Design the deck of a quadcopter: it clamps four arms from above and carries the electronics and tail. With the origin at the craft's centre, x right and y forward, the 21 mm wide arm roots start at (0, ±34) and run at 38 degrees to x. M3 bolts come up at (±14.2, ±45.1) into posts, and at (±33.1, ±59.9), where they must end in the deck. Four M3 screws at (±15.25, ±15.25) hold the circuit boards over a 48 mm square heat sink. A video transmitter, 54 x 30 mm, sits at y = -85 on M3 screws 20 mm square and needs air from below; a small receiver lies at y = -110, and posts stand at (±14, -122). Each arm brings 5.9 N m of bending at its clamp's edge. The yearly need is 10,000.

One plate does both jobs, clamp and tail deck, so nothing has to be joined behind the arms. It is routed from 3 mm phenolic laminate.

Lobes cover the arm roots out to 50 mm along each arm. Between left and right lobes the plate runs straight across over the butted roots, because the bending of each pair passes through it there. I estimate about 50 MPa at full thrust. That is all I allow for this sheet, so it must be tested.

The outer bolts and board screws meet 4.2 mm holes for press nuts, whose flanges sit on top and are pulled down onto the deck. The other M3 holes are 3.2 mm.

The tail is 38 mm wide and ends at y = -130. A window 13 x 35 mm between the transmitter's screws lets air reach its underside.

The part in CadQuery (millimetres):

```python
"""Middle plate. Over the arms' roots, and back as the tail deck; a window lets air reach the transmitter."""

import math
import cadquery as cq

DIAGONAL = 440
MOTOR_XY = DIAGONAL / 2 * math.cos(math.radians(45))
PLATE_T = 3
ARM_ANGLE = 38  # from the cross axis; left and right arms meet on the centre line
ARM_LENGTH = MOTOR_XY / math.cos(math.radians(ARM_ANGLE))
ROOT_Y = MOTOR_XY - ARM_LENGTH * math.sin(math.radians(ARM_ANGLE))
ROOT_HALF = 10.5
INNER_BOLT, OUTER_BOLT, CLAMP_END, BRIDGE_AT = 18, 42, 50, 28  # along the arm
M3_CLEAR = 3.2
PRESS_NUT_HOLE = 4.2
TAIL_POST = (14, -122)
TAIL_Y = -130
WAIST = 24
STACK_PITCH = 30.5
VTX_Y = -85
VTX_PITCH = 20
QUADRANTS = [(-1, 1), (1, 1), (1, -1), (-1, -1)]  # front left, front right, rear right, rear left


def on_arm(along, across=0):
    """A point of the front right arm, in plan."""
    c, s = math.cos(math.radians(ARM_ANGLE)), math.sin(math.radians(ARM_ANGLE))
    return along * c - across * s, ROOT_Y + along * s + across * c


def four(x, y):
    return [(sx * x, sy * y) for sx, sy in QUADRANTS]


def pair(x, y):
    return [(-x, y), (x, y)]


def both_sides(half):
    """The corners (x, y, radius) of a whole outline from those of its right half."""
    return half + [(-x, y, r) for x, y, r in half[::-1] if x]


def flipped(corners, sx=1, sy=1):
    return [(sx * x, sy * y, r) for x, y, r in corners]


def slab(corners):
    """A polygon of corners (x, y, radius), each rounded, as thick as the plate."""
    body = cq.Workplane("XY").polyline([c[:2] for c in corners]).close().extrude(PLATE_T)
    for x, y, r in corners:
        body = body.edges(cq.selectors.NearestToPointSelector((x, y, PLATE_T / 2))).fillet(r)
    return body


def oblong(x0, y0, x1, y1, r):
    return [(x0, y0, r), (x1, y0, r), (x1, y1, r), (x0, y1, r)]


STACK_HOLES = four(STACK_PITCH / 2, STACK_PITCH / 2)
INNER_BOLTS, OUTER_BOLTS = four(*on_arm(INNER_BOLT)), four(*on_arm(OUTER_BOLT))
VTX_HOLES = [(x, VTX_Y + y) for x, y in four(VTX_PITCH / 2, VTX_PITCH / 2)]
LOBE = [(WAIST, on_arm(0, -ROOT_HALF)[1] + (WAIST - on_arm(0, -ROOT_HALF)[0]) * math.tan(math.radians(ARM_ANGLE)), 24),
        (*on_arm(CLAMP_END, -ROOT_HALF), 4), (*on_arm(CLAMP_END, ROOT_HALF), 4)]  # over each arm's root
REAR_LOBE = flipped(LOBE[::-1], sy=-1)
BRIDGE = (*on_arm(BRIDGE_AT, ROOT_HALF), 12)  # the plate runs straight across from lobe to lobe, over the butted roots

edge = [(19, TAIL_Y, 5), (19, -on_arm(32.3, ROOT_HALF)[1], 2), *REAR_LOBE, *LOBE, BRIDGE]
windows = [oblong(-6.5, VTX_Y - 16, 6.5, VTX_Y + 19, 3), oblong(-8, -126, 8, -118, 3)]
plate = slab(both_sides(edge))
for window in windows:
    plate = plate.cut(slab(window))
plate = (
    plate.faces(">Z").workplane(origin=(0, 0, 0))
    .pushPoints([*INNER_BOLTS, *VTX_HOLES, *pair(*TAIL_POST)]).hole(M3_CLEAR)
    .pushPoints([*OUTER_BOLTS, *STACK_HOLES]).hole(PRESS_NUT_HOLE)
)

result = plate
```
